This shaft joins a drone's propeller and rotor to two ball bearings. A dealer must be able to draw the rotor out by hand to change them. We need 2,400 a year.

Heights are from the motor's mounting face, in mm.
- The bearings have 4 mm bores, at heights 2 to 6 and 10.5 to 14.5. Their inner rings are 5.6 across.
- The rotor's hub has a 5.2 bore from height 15.8 to 19.5 and must never slip or lift.
- The propeller lies on the hub and is held by an M5 nut. Together they need 13 mm.
- A washer and an M2 screw under the lower bearing keep the rotor in, without squeezing the balls.

The propeller pulls up with 15 N. When the craft lands on its back, 20 N can push sideways on the tip. It works in wet grass and grit.

The inner rings are only a push fit, so the journal must resist wear, and wet grass rules out plain steel. Stainless 420 can be hardened. The shaft is turned and threaded from bar, hardened, then ground on journal and hub seat in one holding so that they run true.

The hub seat is 5.225 mm, a press fit in the 5.2 mm bore. A 7 mm collar below it stops the hub, and the propeller nut clamps hub and propeller down on that collar. A 5.4 mm step rests on the upper bearing and touches only its inner ring. The foot stands 0.1 mm out of the lower bearing, so the washer seats on the shaft with that much float.

The M5 end is bored 2.5 mm for lightness, and the foot is drilled for the M2 thread. Between the two bores the shaft stays solid, because it bends most at the upper bearing: 20 N x 20.5 mm / 6.3 mm³ is about 65 MPa.

A grinding wheel can't leave a sharp corner between the journal and the 5.4 mm step. The edge of the bearing's inner ring clears a fillet of only about 0.1 mm, so a larger one would hold the ring off the step. The journal therefore has a relief groove against the step, 0.5 mm wide and 0.1 mm deep, turned before hardening. In the groove 20 N x 19 mm / 5.4 mm³ is about 70 MPa, which hardened 420 bears easily.

The part in CadQuery (millimetres):

```python
"""Motor shaft."""

import cadquery as cq

TAP_DRILL = {2: 1.6, 2.5: 2.05, 3: 2.5}
TUBE_TOP = 14.5
BEARING_BORE = 4
BEARING_W = 4
BEARINGS_Z, END_FLOAT = (2, TUBE_TOP - BEARING_W), 0.1  # the washer seats on the shaft's end, and doesn't clamp the balls
SHAFT_FOOT = BEARINGS_Z[0] - END_FLOAT
BELL_INSIDE = 15.8
SEAT_Z = 19.5
HUB_BORE, HUB_TIGHT, COLLAR_D, COLLAR_T, STEP_D = 5.2, 0.025, 7, 0.8, 5.4
PROP_THREAD, SHAFT_TOP, SHAFT_BORE, SHAFT_BORE_L, SHAFT_TAP, SHAFT_DRILL = 5, 33, 2.5, 14, 5.6, 6.6  # M5 propeller seat
LEAD_IN = 0.3
RELIEF_W, RELIEF_DEPTH = 0.5, 0.1  # groove against the step, where the grinding wheel runs out


def shaft_profile():
    low, seat, c = SHAFT_FOOT, (HUB_BORE + HUB_TIGHT) / 2, LEAD_IN
    relief = BEARING_BORE / 2 - RELIEF_DEPTH
    return [(0, low), (BEARING_BORE / 2 - c, low), (BEARING_BORE / 2, low + c), (BEARING_BORE / 2, TUBE_TOP - RELIEF_W),
            (relief, TUBE_TOP - RELIEF_W), (relief, TUBE_TOP), (STEP_D / 2, TUBE_TOP), (STEP_D / 2, BELL_INSIDE - COLLAR_T),
            (COLLAR_D / 2, BELL_INSIDE - COLLAR_T), (COLLAR_D / 2, BELL_INSIDE), (seat, BELL_INSIDE), (seat, SEAT_Z - 0.5), (PROP_THREAD / 2, SEAT_Z - 0.1),
            (PROP_THREAD / 2, SHAFT_TOP - 0.6), (PROP_THREAD / 2 - 0.6, SHAFT_TOP), (0, SHAFT_TOP)]


shaft = (
    cq.Workplane("XZ")
    .polyline(shaft_profile()).close()
    .revolve(360, (0, 0), (0, 1))
    .faces(">Z").workplane().hole(SHAFT_BORE, SHAFT_BORE_L)
    .faces("<Z").workplane().hole(2, SHAFT_TAP)
    .faces("<Z").workplane().hole(TAP_DRILL[2], SHAFT_DRILL)
)

result = shaft
```
